A drone's lift motor needs air drawn up through its windings, and this part, spinning with the rotor at up to 3,080 rpm, has to move it. It sits on a flat 104 mm plate with eight 15 mm air openings at radius 30.5 mm and three M3 threads at radius 47.5, the first at 30° from the x axis. The plate's central hub and screw bosses reach a radius of 20.7. The propeller's hub begins 8.5 mm above the plate, and two M6 nuts with 12 mm washers hang from it at x ±30. Half of the motors turn clockwise and half anticlockwise. Yearly need: 80,000, for use in spray and dust.

Only 8.5 mm of height is free, so the fan is a flat ring with vanes underneath, and the motor's plate serves as the other wall of the air channel. It stands 7.5 mm high, which leaves 1 mm under the propeller's hub.

Eighteen vanes, 1.4 mm thick at the ring, run from radius 30 to 51.5 and throw outward the air that rises through the openings. The two on the x axis start only at 36.7, where the holes for the propeller's nuts end. They are straight and radial, so one part serves both directions of rotation.

It is moulded in glass-filled nylon, with all vanes drawn from one mould half at 1° of draft. The ring is 2 mm thick with a 43 mm bore, which clears the hub's bosses. Three 7 mm posts carry the screw load down to the plate. Two 13.4 mm holes leave more than 0.5 mm round the propeller's washers. Rim speed is only 17 m/s, so the material is lightly stressed.

The part in FreeCAD (millimetres):

```python
"""Motor fan. Z is the motor's axis and counts from the middle of the arm's tube, so the plate's face lies at z = 79.5."""

import math
import FreeCAD as App
import Part
from FreeCAD import Vector

SIDES = (1, -1)
DRAFT = 1.0
CLEAR = {2: 2.4, 2.2: 2.5, 2.5: 2.9, 2.9: 3.3, 3: 3.4, 3.5: 3.9, 4: 4.5, 5: 5.5, 6: 6.6}  # clearance holes
BLADE_PIVOT = 30
FAN_D = 104
BELL_Z = 76.5
BELL_PLATE = 3
FAN_TOP = 87
FAN_SCREWS, FAN_VANES = (3, 47.5, 30), 18  # count, radius, first angle


def sin(degrees):
    return math.sin(math.radians(degrees))


def cos(degrees):
    return math.cos(math.radians(degrees))


def tan(degrees):
    return math.tan(math.radians(degrees))


def circle_of(count, radius, start=0):
    """Places evenly spread on a circle."""
    return [(radius * cos(start + 360 * k / count), radius * sin(start + 360 * k / count)) for k in range(count)]


def oblong(x0, x1, y0, y1, z):
    return Part.makePolygon([Vector(x0, y0, z), Vector(x1, y0, z), Vector(x1, y1, z), Vector(x0, y1, z), Vector(x0, y0, z)])


def prism(x0, x1, y0, y1, z0, z1, draft):
    """An extrusion of the oblong from z0 to z1, which narrows on its way by the draft."""
    inset = abs(z1 - z0) * tan(draft)
    return Part.makeLoft([oblong(x0, x1, y0, y1, z0), oblong(x0 + inset, x1 - inset, y0 + inset, y1 - inset, z1)], True, True)


def peg(x, y, d, z0, z1, draft=0.0):
    """A boss or pin that is d across at z0 and narrows toward z1 by the draft."""
    base, axis, high = Vector(x, y, z0), Vector(0, 0, z1 - z0), abs(z1 - z0)
    if draft:
        solid = Part.makeCone(d / 2, d / 2 - high * tan(draft), high, base, axis)
    else:
        solid = Part.makeCylinder(d / 2, high, base, axis)
    return solid.rotated(base, Vector(0, 0, 1), 90)  # keeps the seam clear of the vanes


foot = BELL_Z + BELL_PLATE

ring = Part.makeCone(FAN_D / 2, FAN_D / 2 - 0.1, 2, Vector(0, 0, FAN_TOP - 2))
ring = ring.cut(Part.makeCone(21.5, 21.6, 2, Vector(0, 0, FAN_TOP - 2)))
rim = [e for e in ring.Edges
       if isinstance(e.Curve, Part.Circle) and e.Curve.Radius > 50 and abs(e.Curve.Center.z - FAN_TOP) < 0.01]
ring = ring.makeFillet(1, rim)

vane = prism(30, FAN_D / 2 - 0.5, -0.7, 0.7, FAN_TOP - 1.5, foot, DRAFT)
vanes = [vane.rotated(Vector(0, 0, 0), Vector(0, 0, 1), 360 * k / FAN_VANES) for k in range(FAN_VANES)]
bosses = [peg(x, y, 7, FAN_TOP - 1.5, foot, DRAFT) for x, y in circle_of(*FAN_SCREWS)]
fan = ring.multiFuse(vanes + bosses).removeSplitter()

for x, y in circle_of(*FAN_SCREWS):
    for d, floor in ((CLEAR[3], foot), (6, FAN_TOP - 0.5)):
        fan = fan.cut(peg(x, y, d, floor, FAN_TOP))
for side in SIDES:
    fan = fan.cut(peg(side * BLADE_PIVOT, 0, 13.4, foot, FAN_TOP, DRAFT))  # room for the blade nuts

result = fan.removeSplitter()
Part.show(result)
```
